The left landing leg of a 58 kg spray drone runs from a front socket to a rear socket and stands on the ground between them, in one plane that leans in by 7.5° and meets the ground about 190 mm from the aircraft's centreline. With x aft from the aircraft's centre and heights from the ground, its axis leaves the front socket's face at x -360, height 519, going down and forward at 28° from upright, and the rear one at x 225, height 413, going down and aft at 21°; each socket ends 54 mm down the axis, cross tubes join it at heights 366 and 146, and a lamp sits on the front shin. A folded spray head up to 80 mm across hangs through its plane near x -460, down to about 35 mm above the ground, each end takes 284 N in a hard landing, and 600 are needed a year.

One bent tube can be both legs and both skids, with no joints near the ground. I use aluminium 6061-T6, 25 mm across with a 1.5 mm wall, bent on a mandrel before ageing. All bends share a 56 mm radius, so one set of tools makes the hoop.

The front skid touches the ground up to 115 mm ahead of the socket's mouth and 60 mm outside it. That 130 mm lever gives 284 × 0.13 = 37 N·m, and over 614 mm³ the stress is 60 MPa.

Between the skids the tube rises 155 mm, so only the two ends stand on the ground. The low front skid and the rise behind it form an open bay for the folded spray head, with little to spare above the skid. Each end has a cross hole for an M5 bolt in its socket, and a 5.1 mm hole in the shin aims the lamp. Powder coat protects the outside.

The model, in build123d:

```python
"""Left hoop, drawn flat in its own plane: x aft, y up the leaning plane, z outward. y = 0 is the skids' axis, 12.5 mm above the ground."""

import math
from collections import namedtuple
from build123d import *

CUT = Mode.SUBTRACT
UP, DOWN = (0, 0, 1), (0, 0, -1)
SIDES = (1, -1)  # right, left
PIPE_THREAD = 9.73  # ISO 7-1, size 1/8
PITCH = {3: 0.5, 4: 0.7, 5: 0.8, 6: 1, 8: 1.25, PIPE_THREAD: 0.907}  # ISO metric coarse threads, and the pipe thread
CLEAR = {3: 3.4, 4: 4.5, 5: 5.5, 6: 6.6}  # ISO 273 medium
Drilling = namedtuple("Drilling", "at along d depth tap ream sink", defaults=(0, 0, 0))  # tap: depth of thread; ream: finished size; sink: countersink


def sin(a):
    return math.sin(math.radians(a))


def tan(a):
    return math.tan(math.radians(a))


def point(frame, *xyz):
    return (frame * Pos(*xyz)).position


def way(frame, *xyz):
    return point(frame, *xyz) - frame.position


TILT = 7
BLOCK_H, DECK_T = 58, 3
DECK_OUT = BLOCK_H / 2 + DECK_T
End = namedtuple("End", "deck sweep out fold cant rail_x rail_z aft")
FRONT = End(Location((-402, 0, 546.5), (0, -TILT, 0)), sweep=20, out=106, fold=110, cant=10, rail_x=75, rail_z=-7, aft=1)
REAR = End(Location((208, 0, 443), (0, -TILT, 0)), sweep=-37.5, out=107, fold=127.5, cant=0, rail_x=-62, rail_z=-3, aft=-1)
PEG_D = 5
LEG_D, LEG_WALL, LEG_BEND, LEG_Y, LEG_LEAN = 25, 1.5, 56, 192, 7.5
HOOP = [(-386, 462), (-534, 178), (-568, 0), (-385, 0), (-243, 155), (28, 155), (163, 0), (366, 0), (226, 402)]
HOOPS = [Location((0, side * LEG_Y, LEG_D / 2), (90 + side * LEG_LEAN, 0, 0)) for side in SIDES]
SOCKET_BOLT = 38
LAMP_AT = 116
SHIN = (Vector(HOOP[1]) - Vector(HOOP[2])).normalized()
LAMP_SEAT = Location(Plane(Vector(HOOP[2]) + SHIN * LAMP_AT, SHIN, (SHIN.Y, -SHIN.X, 0)))


def leg(end, side):
    """Where a leg's axis meets the underside of its deck, and its way down from there."""
    top, low = (point(HOOPS[side < 0], *p, 0) for p in (HOOP[:2] if end is FRONT else HOOP[:-3:-1]))
    down, normal = (low - top).normalized(), way(end.deck, *UP)
    return top + down * ((point(end.deck, 0, 0, -DECK_OUT) - top).dot(normal) / down.dot(normal)), down


def leg_lean(end):
    return leg(end, 1)[1].get_angle(way(end.deck, *DOWN))


def leg_foot(end, side):
    """The face of a leg socket: z down from the deck, x the way the leg leans."""
    top, down = leg(end, side)
    normal = way(end.deck, *DOWN)
    return Location(Plane(top, down - normal * down.dot(normal), normal))


def leg_socket(end, side):
    return leg_foot(end, side) * Rot(0, leg_lean(end), 0)


def corners(points):
    """Each corner (x, y, radius) of a closed outline as the start, middle and end of its arc; a sharp one as one point."""
    out = []
    for before, here, after in zip([points[-1], *points], points, [*points[1:], points[0]]):
        p, r = Vector(*here[:2]), here[2] if len(here) > 2 else 0
        a, b = ((Vector(*q[:2]) - p).normalized() for q in (before, after))
        half = a.get_angle(b) / 2
        out.append((p + a * (r / tan(half)), p + (a + b).normalized() * (r / sin(half) - r), p + b * (r / tan(half))) if r else (p,))
    return out


def outline(points):
    arcs, edges = corners(points), []
    for here, after in zip(arcs, [*arcs[1:], arcs[0]]):
        if len(here) == 3:
            edges.append(Edge.make_three_point_arc(*here))
        if (after[0] - here[-1]).length > 1e-6:
            edges.append(Edge.make_line(here[-1], after[0]))
    return Face(Wire(edges))


def section(points, axis="Z"):
    """A half section (radius, place along the axis), to be revolved."""
    return Plane.XZ * outline(points) if axis == "Z" else outline([(p[1], p[0], *p[2:]) for p in points])


def turned(points):
    return Solid.revolve(section(points), 360, Axis.Z)


def bores(holes):
    """Drilled, tapped and reamed holes; a thread is plain, at its major diameter."""
    out = []
    for h in holes:
        at, along = Vector(h.at), Vector(h.along)
        core, mouth = (h.d - PITCH[h.d], [(h.d / 2, 0), (h.d / 2, h.tap)]) if h.tap else (h.d, [(h.ream / 2, 0), (h.ream / 2, h.depth - 2)] if h.ream else [])
        tip = h.depth - 0.3 * core
        skin = [*mouth, *([(core / 2, mouth[-1][1]), (core / 2, tip)] if tip > mouth[-1][1] else [(0.01, mouth[-1][1])])] if mouth else [(core / 2, 0), (core / 2, h.depth)]
        skin = [(h.sink / 2, 0), (skin[0][0], h.sink / 2 - skin[0][0]), *skin[1:]] if h.sink else skin
        out.append(Location(Plane(at, z_dir=along)) * turned([(0, 0), *skin, (0, h.depth)]))
    return out


def hoop_path():
    """The hoop's corners, its ends stopping short of the decks."""
    ends = [point(HOOPS[0].inverse() * leg_socket(end, 1), 0, 0, LEG_D / 2 * tan(leg_lean(end)) + 0.5) for end in (FRONT, REAR)]
    return [tuple(ends[0])[:2], *HOOP[1:-1], tuple(ends[1])[:2]]


def hoop_holes(side):
    frames = [HOOPS[side < 0].inverse() * leg_socket(end, side) for end in (FRONT, REAR)]
    bolts = [Drilling(tuple(point(frame, 0, -LEG_D / 2 - 1, SOCKET_BOLT)), tuple(way(frame, 0, 1, 0)), CLEAR[5], LEG_D + 4) for frame in frames]
    return [*bolts, Drilling(tuple(point(LAMP_SEAT, 0, 0, LEG_D / 2 + 1)), tuple(way(LAMP_SEAT, *DOWN)), PEG_D + 0.1, 7)]


side = -1

path = hoop_path()
with BuildPart() as part:
    with BuildLine() as line:
        FilletPolyline(*path, radius=LEG_BEND)
    with BuildSketch(Plane(path[0], z_dir=Vector(path[1]) - Vector(path[0]))):
        Circle(LEG_D / 2)
        Circle(LEG_D / 2 - LEG_WALL, mode=CUT)
    sweep(path=line.line)
    add(bores(hoop_holes(side)), mode=CUT)

result = part.part
```
